A suction duct lifts litter from a sweeping roller to a bin; this is its left half, split on the machine's centreline. x is measured forward from a bulkhead's front face, z from the ground.

- Inlet: a wall opening 76 wide, z 46 to 100, at x 89, with a foam ring 6 thick in front of the duct.
- Outlet: a port in the bulkhead, 76 wide, z 337 to 401, with a 4 mm foam seal that spacers hold at 3.
- A hole of 74 in the bulkhead at z 250 gives access for clearing jams.
- Flow 72 litres a second, at no less than 16 m/s in the rise; suction up to 1.7 kPa.
- Twigs 15 thick and wet leaves must not lodge. Stones that cannot rise must fall back out.
- Room: 65 to the side, up to z 420; but only 43 to the side in the deck's slot, at z 188 to 194, and 44 where the duct passes hood and hull, at z 110 to 117.

1,000 a year, in an outdoor machine.

Air speed sets the section. 72 litres a second through 76 × 54 rise at 17.5 m/s; the port's full 64 of depth would give only 14.8.

From the mouth the floor climbs at 32 degrees, steep enough for a stone to slide back on smooth plastic, and the roof at 48. Radii of 63 and 23 lead them into the riser, so that twigs turn without catching.

A bent duct cannot be drawn off one core. Split along the middle, each half is a simple open shell with 3 mm walls and 0.6 degrees of draft. It is injection moulded in PP, which wet litter hardly sticks to and which hot-plate welds to the other half. The hot plate melts about 1 mm off each half's edge, so both halves are moulded with that edge 1 mm past the centreline. If they ended on it, the duct would come out 2 mm narrow, with its screw holes 1 mm off the bulkhead's, where they have 0.2 of play.

In the riser's back lies half of a 60 mm clean-out hole, opposite the bulkhead's access hole. A flange round the outlet reaches 56 from the middle and has two drilled 3.4 holes, above and below the port's height, for screws into the bulkhead.

The part in CadQuery (millimetres):

```python
"""Left duct half. Here x runs to the rear, with the bulkhead's front face at x = -66; the left side is at -y, and z is the height above the ground."""

from math import cos, radians, sin, tan
import cadquery as cq

WALL = 3  # mouldings and castings
DRAFT = 0.6  # least mould draft, degrees
CLEAR = {3: 3.4, 4: 4.5, 5: 5.5, 6: 6.6, 8: 9}  # clearance holes by screw size
BULKHEAD_X = -66
PORT_W, PORT_H, PORT_Z = 76, 64, 337
RISER = 54
WELD_MELT = 1  # what the hot plate takes off each half's edge
MOUTH_X, MOUTH_Z, DUCT_BACK = -150.8, (46, 46 + RISER), BULKHEAD_X - 2.45
DUCT_FLOOR, DUCT_ROOF = 32, 48  # degrees: what is too heavy to rise slides back out, and a stick 200 long goes round the bend
CLEANOUT_AT, CLEANOUT_D = (0, 250), 60  # a rubber plug, reached with the bin out
DUCT_SCREWS = [(s * (PORT_W / 2 + 11), z) for s in (-1, 1) for z in (PORT_Z - 22, PORT_Z + PORT_H + 8)]


def slope(angle):
    return tan(radians(angle))


def outline(corners, depth):
    """A closed wire through corners (x, z) or (x, z, radius), at y = -depth; the first corner is sharp."""
    sketch = cq.Workplane("XZ", origin=(0, -depth, 0)).moveTo(*corners[0][:2])
    for before, here, after in zip(corners, corners[1:], corners[2:] + corners[:1]):
        r = here[2] if len(here) > 2 else 0
        if not r:
            sketch = sketch.lineTo(*here[:2])
            continue
        p, a, b = (cq.Vector(*c[:2]) for c in (here, before, after))
        a, b = (a - p).normalized(), (b - p).normalized()
        half = a.getAngle(b) / 2
        start, end = p + a * (r / tan(half)), p + b * (r / tan(half))
        middle = p + (a + b).normalized() * (r / sin(half) - r)
        sketch = sketch.lineTo(start.x, start.y).threePointArc((middle.x, middle.y), (end.x, end.y))
    return sketch.close().val()


def rect(x0, x1, z0, z1):
    return [(x0, z0), (x1, z0), (x1, z1), (x0, z1)]


def taper(corners, other, depth):
    """From corners at the middle to other at y = -depth."""
    solid = cq.Solid.makeLoft([outline(corners, 0), outline(other, depth)], True)
    return cq.Workplane("XZ").newObject([solid])


def duct_side(inset, past=0):
    """The duct seen from the side, inset from its outside; past runs it out through mouth and port."""
    front, back, top = DUCT_BACK - RISER - 2 * WALL + inset, DUCT_BACK - inset, PORT_Z + PORT_H + WALL - inset
    mouth = MOUTH_X - past if past else MOUTH_X + inset
    floor = lambda x: MOUTH_Z[0] + (x - MOUTH_X) * slope(DUCT_FLOOR) - (WALL - inset) / cos(radians(DUCT_FLOOR))
    roof = lambda x: MOUTH_Z[1] + (x - MOUTH_X) * slope(DUCT_ROOF) + (WALL - inset) / cos(radians(DUCT_ROOF))
    port = [(back, PORT_Z - WALL + inset), (DUCT_BACK + past, PORT_Z - WALL + inset), (DUCT_BACK + past, top)] if past else [(back, top)]
    return [(mouth, floor(mouth)), (back, floor(back), RISER + 12 - inset), *port, (front, top, RISER + 2 - inset), (front, roof(front), 20 + inset), (mouth, roof(mouth))]


DUCT_LEAN = (PORT_W / 2 + WALL) * slope(DRAFT)

side = PORT_W / 2 + WALL
low, high, wide = DUCT_SCREWS[0][1] - 8, DUCT_SCREWS[1][1] + 7, side + 15

duct_way = taper(duct_side(WALL, 4), duct_side(WALL + DUCT_LEAN, 4), PORT_W / 2)
cleanout = (
    cq.Workplane("YZ", origin=(DUCT_BACK - 2 * WALL, 0, 0))
    .center(*CLEANOUT_AT)
    .circle(CLEANOUT_D / 2)
    .extrude(2 * WALL + 4)
)
flange = taper(
    rect(DUCT_BACK - 4.4, DUCT_BACK + 0.1, low - 1, high + 1),
    rect(DUCT_BACK - 3.5, DUCT_BACK - 0.6, low, high),
    wide,
)

duct = (
    taper(duct_side(0), duct_side(DUCT_LEAN), side)
    .union(flange)
    .cut(duct_way)
    .cut(cleanout)
)
duct = duct.faces(">Y").wires().toPending().extrude(-WELD_MELT)  # the welding edge, past the middle

screw_holes = (
    cq.Workplane("YZ", origin=(DUCT_BACK - 6, 0, 0))
    .pushPoints([spot for spot in DUCT_SCREWS if spot[0] < 0])
    .circle(CLEAR[3] / 2)
    .extrude(7)
)

result = duct.cut(screw_holes)
```
